- Frames the screen and keys on an oven's control column and holds the circuit board behind them.
- Datum: its centre, on the column's 1 mm steel front. The column has a 79 × 139 mm cut-out there.
- Board: 78 × 138 mm, front face 7.2 mm behind the datum. ST2.9 screws come from behind at 34 mm left and right, 48 mm below and 60 mm above centre.
- Clamps: under each screw's head a steel strap clamp stands on the board's back. The screw draws the clamp's toe against the back of the column's front, beside the cut-out, and so holds the frame on the column.
- Display: body 59 × 98 mm, its face 3 mm in front of the datum. The 51 × 87 mm screen stands 1.5 mm higher.
- Six key switches in a row 61 mm below centre, at −30, −19, −8, 3, 19 and 30 mm. Their tops stand 4.8 mm in front of the datum.
- A self-adhesive film, 83 × 142 mm, covers the front; keys are pressed through it.
- Finger pressure, indoor air, up to about 60 °C; it must not feed a flame.
- 1,000 a year.

The windows, bosses and rim come out of one mould, and ABS V0 meets the flame demand at 60 °C. The openings all face one way, so the tool needs no slides; 1° of draft lets the part go.

The frame is 87 × 146 mm and overlaps the column's cut-out by 4 mm at the sides and 3.5 mm at top and bottom. It stands 5 mm high, which puts the film just above the 4.8 mm key tops. Its edge is rounded by 1.5 mm, and the flat that remains just holds the 83 × 142 mm film.

Front and rim are both 2 mm thick, so they cool evenly. The hollow behind ends at 3 mm, where the display's face rests. The 52 × 88 mm window leaves about 0.4 mm along the screen's sides and 0.2 mm at its corners, and each key has its own 8.5 mm opening, with bars between that support the film.

Four 6.2 mm bosses reach back to the board. Their cores run almost to the front, which avoids thick spots that would sink, and they take the ST2.9 screws, which also clamp the rim to the column.

CAD program (CadQuery, mm):

```python
"""Bezel."""

from math import radians, tan
import cadquery as cq

DRAFT = 1
SMALL_PILOT = 2.3
BEZEL_W = 87
BEZEL_H = 146
BEZEL_T = 5
BEZEL_WALL = 2
SCREEN_W, SCREEN_H = 52, 88
KEY_X, KEY_V, KEY_W = (-30, -19, -8, 3, 19, 30), -61, 8.5
BOARD_SINK = 7.2
BOARD_HOLES = [(u, v) for u in (-34, 34) for v in (-48, 60)]


def boss(d, root, tip):
    """A round boss or cored hole along z, d at its root, with draft."""
    height = abs(tip - root)
    direction = cq.Vector(0, 0, 1 if tip > root else -1)
    cone = cq.Solid.makeCone(d / 2, d / 2 - height * tan(radians(DRAFT)), height, cq.Vector(0, 0, root), direction)
    return cq.Workplane("XY").pushPoints(BOARD_HOLES).eachpoint(lambda loc: cone.moved(loc))


def pad(middle, w, h, r, height, blend=0):
    """A rounded pad or pocket, with draft; blend rounds its far edge."""
    outline = cq.Sketch().rect(w, h).vertices().fillet(r).reset()
    body = cq.Workplane("XY").center(*middle).placeSketch(outline).extrude(height, taper=DRAFT)
    if blend:
        body = body.faces(">Z").edges().fillet(blend)
    return body


under = BEZEL_T - BEZEL_WALL
bezel = (
    pad((0, 0), BEZEL_W, BEZEL_H, 4, BEZEL_T, blend=1.5)
    .cut(pad((0, 0), BEZEL_W - 2 * BEZEL_WALL, BEZEL_H - 2 * BEZEL_WALL, 2, under, 0.6))
    .cut(pad((0, 0), SCREEN_W, SCREEN_H, 1, BEZEL_T))
)
for u in KEY_X:
    bezel = bezel.cut(pad((u, KEY_V), KEY_W, KEY_W, 1.5, BEZEL_T))
bezel = bezel.union(boss(6.2, under, -BOARD_SINK))
bezel = bezel.cut(boss(SMALL_PILOT, -BOARD_SINK, under + 0.4))

result = bezel
```
